- Eight in a row carry the disposable 300 µL tips of an eight-channel pipette, and lead air to them.
- Cylinder block, stainless: through bores of 4.5 mm at 9 mm pitch. Its underside is height 0.
- A piston comes down inside each bore to +6 mm.
- A stripper plate with 6 mm holes surrounds the row, from −4 to −9 mm (to −7 mm round the inner four), and moves down 8 mm to push the tips off.
- The tip's bore is about 5.5 mm near its mouth. It must seal there and sit straight; its seat ends at −19 mm.
- Loads: 25 N up when a tip is pressed on, 5 N down when it is stripped.
- Steam at 121 °C for 20 minutes.
- Made in 2000 a year.

A tip must go on straight, seal and come off with little force. I let a rubber ring seal and a short cone guide, so the fit does not depend on jamming. The piece is turned from 303 stainless and drilled through at 2 mm from both ends, which keeps the dead air small.

A spigot of 4.46 mm enters the block by 4.5 mm and is bonded, which also seals it. It ends 1.5 mm below the piston. The shank under it is 5.4 mm: its shoulder takes the 25 N of pressing on, and it passes the stripper's holes with 0.3 mm a side. Stripping loads the bond with only 5 N over some 56 mm².

A groove of 3.8 mm, 1.5 mm wide, holds a 1 mm O-ring that stands 5.8 mm across, more than the tip's bore. The stripper's holes pass over the ring with only 0.1 mm a side, and a plate further off centre rubs it, so the edges of those holes must be rounded. Below it the cone narrows from 5.2 to 4.4 mm over 5 mm and leads the tip on.

The model, in build123d:

```python
"""Tip cone. Heights count from the top of the pipette's mounting plate: the cylinder block's underside, height 0 in the brief, is z = -76."""

from functools import cache
from build123d import *

BORE_300 = 4.5
TIP_Z = -95
SMALL_SHAFT_D = 5.4
BLOCK_Z = (-76, -40)


def outline(*corners):
    """A polygon; a third number rounds that corner."""
    with BuildSketch() as sketch:
        Polygon(*[c[:2] for c in corners], align=None)
        for c in corners:
            if len(c) > 2:
                fillet(sketch.vertices().sort_by_distance((c[0], c[1], 0))[0], c[2])
    return sketch.sketch


def turned(*profile, mode=Mode.ADD):
    """Revolves a profile of (diameter, z) about the z axis."""
    revolve(Plane.XZ * outline(*[(d / 2, z, *r) for d, z, *r in profile]), Axis.Z, mode=mode)


@cache
def make_tip_cone():
    low, d = BLOCK_Z[0], BORE_300 - 0.04
    with BuildPart() as cone:
        turned((2, low + 4.5), (d - 0.5, low + 4.5), (d, low + 4), (d, low), (SMALL_SHAFT_D, low), (SMALL_SHAFT_D, TIP_Z + 6.5), (3.8, TIP_Z + 6.5), (3.8, TIP_Z + 5), (5.2, TIP_Z + 5), (4.4, TIP_Z), (2, TIP_Z))
    return cone.part


result = make_tip_cone()
```
